A bare 1.3 inch screen, 26.16 x 29.22 x 1.5 mm, has to be held flat above a circuit board, with its lit square centred on x = y = 0 and its rear edge at y = 16.14. Taking z = 0 at the board's top, the screen's back lies at z = 2.95 on 0.3 mm tape; a foam gasket, 27.8 mm wide, is pressed onto its face and needs level support beyond the glass; the ribbon leaves at the rear and turns down into a latching socket, 9.1 mm wide and 2 mm high, at y = 5.9 to 11.5, which a finger must reach. The 1 mm board has 1.4 mm holes at (±12.2, 0) and rests on posts at (±12.2, -12) and (±12.2, 12.5), the housing leaves 28.48 mm of width between y = -14.24 and 16.35, a plug may push the board with 20 N, no stray light is wanted, and 20,000 a year are made.

Black ABS keeps stray light down, and at this volume the tray is moulded. Its 1 mm plate stands on six legs 1.65 mm high. Four stand over the board's posts, so the gasket's pressure runs straight down.

The other two legs end in 1.2 mm studs that pass through the board and are heat-staked to heads 2.2 mm across. No screws are needed, and board and tray handle as one. If the studs alone take the plug's 20 N, the shear is 20 / 2.26 = 9 MPa. The legs are cored from above to avoid thick spots.

A rim 0.98 mm wide surrounds the screen on three sides with 0.11 mm of play, level with its face, and so carries the gasket's edge. The rear is open for the ribbon. The plate ends at y = 16.24, so it meets the housing before the glass can. A hatch 14 mm wide, open to the rear, clears the socket, which is taller than the legs, and lets a finger reach its latch.

The part in build123d (millimetres):

```python
"""Screen tray. Origin on the plate's underside. The rim is level with the screen's face, and open at the rear for the ribbon."""

from build123d import *

BASE_H = 14
DRAFT = 1  # the walls lean in toward the top
ROOT_R = 0.3
LEAD_IN = 0.3
SINK = 2
SEAT_T = 1
BOSS_WEB_R = 0.5
PLAY = 0.1
POST_X = 12.2
POST_YS = (-12, 12.5)
POSTS = [(side * POST_X, y) for y in POST_YS for side in (-1, 1)]
POST_D, POST_BORE = 2.8, 1
SCREEN_W, SCREEN_D, SCREEN_T = 26.16, 29.22, 1.5
SCREEN_REAR_Y = SCREEN_D - SCREEN_W / 2
GASKET_T, TAPE_T = 1, 0.3
SQUEEZE = 0.35  # of the gasket, under the housing; it takes up the tolerances of the stack
TRAY_T = 1
TRAY_RIM = 0.98
TRAY_REAR_Y = SCREEN_REAR_Y + PLAY  # the tray meets the housing before the glass can
POCKET_PLAY = 0.11
POCKET_R, POCKET_FLOOR_R = 0.2, 0.15
HATCH_W, HATCH_Y, HATCH_R = 14, 3.5, 1.5  # open to the rear, so that a finger reaches the ribbon socket's latch
STUD_D = 1.2
STUDS = [(-POST_X, 0), (POST_X, 0)]
STAKE_D, STAKE_H = 2.2, 0.6
STUD_PROUD = STAKE_H * (STAKE_D / STUD_D) ** 2  # as moulded
LEGS = POSTS + STUDS
BOARD_T = 1
BOARD_Z = 4.9
CUBE_Z = BASE_H - SINK
SEAT_Z = CUBE_Z - SEAT_T
GASKET_Z = SEAT_Z + SQUEEZE - GASKET_T
SCREEN_Z = GASKET_Z - SCREEN_T
TAPE_Z = SCREEN_Z - TAPE_T
TRAY_Z = TAPE_Z - TRAY_T
BOARD_TOP_Z = BOARD_Z + BOARD_T
LEG_H = TRAY_Z - BOARD_TOP_Z
HANGING = (Align.CENTER, Align.CENTER, Align.MAX)


def hatch(margin=0.0):
    """The opening over the ribbon socket, grown by margin."""
    with BuildSketch() as opening:
        with Locations((0, HATCH_Y - margin)):
            RectangleRounded(HATCH_W + 2 * margin, SCREEN_D, HATCH_R, align=(Align.CENTER, Align.MIN))
    return opening.sketch


staked = True

half = SCREEN_W / 2 + POCKET_PLAY
with BuildPart() as tray:
    with BuildSketch():
        with Locations((0, TRAY_REAR_Y)):
            Rectangle(2 * (half + TRAY_RIM), TRAY_REAR_Y + half + TRAY_RIM, align=(Align.CENTER, Align.MAX))
        fillet(vertices().group_by(Axis.Y)[-1], BOSS_WEB_R)
        fillet(vertices().group_by(Axis.Y)[0], TRAY_RIM + POCKET_R)
    extrude(amount=GASKET_Z - TRAY_Z, taper=DRAFT)
    # Pocket for the screen
    with BuildSketch(Plane.XY.offset(TRAY_T)):
        with Locations((0, -half)):
            RectangleRounded(2 * half, 2 * SCREEN_D, POCKET_R, align=(Align.CENTER, Align.MIN))
    extrude(amount=TAPE_T + SCREEN_T, mode=Mode.SUBTRACT)
    seat = tray.faces().filter_by(Plane.XY).sort_by(Axis.Z)[1]
    fillet(seat.edges().sort_by(Axis.Y)[:-1], POCKET_FLOOR_R)
    chamfer(tray.edges().group_by(Axis.Z)[-1].filter_by(lambda e: abs(e.center().X) < half + PLAY and e.center().Y > -half - PLAY), LEAD_IN)
    # Legs, cored from above
    with BuildSketch():
        with Locations(LEGS):
            Circle(POST_D / 2)
    extrude(amount=-LEG_H, taper=DRAFT)
    underside = tray.faces().filter_by(Plane.XY).group_by(Axis.Z)[1][0]
    fillet([edge for root in underside.inner_wires() for edge in root.edges()], ROOT_R)
    with Locations([(x, y, TRAY_T) for x, y in LEGS]):
        Hole(POST_BORE / 2, LEG_H)
    extrude(hatch(), TRAY_T, taper=-DRAFT, mode=Mode.SUBTRACT)
    # Studs on the middle legs: moulded long with a lead-in, then melted down to a head
    with Locations([(x, y, -LEG_H) for x, y in STUDS]):
        Cylinder(STUD_D / 2, BOARD_T + (STAKE_H if staked else STUD_PROUD), align=HANGING)
        if staked:
            with Locations((0, 0, -BOARD_T)):
                Cylinder(STAKE_D / 2, STAKE_H, align=HANGING)
    ends = tray.edges().group_by(Axis.Z)[0]
    if staked:
        fillet(ends, ROOT_R)
    else:
        chamfer(ends, LEAD_IN)

result = tray.part
```
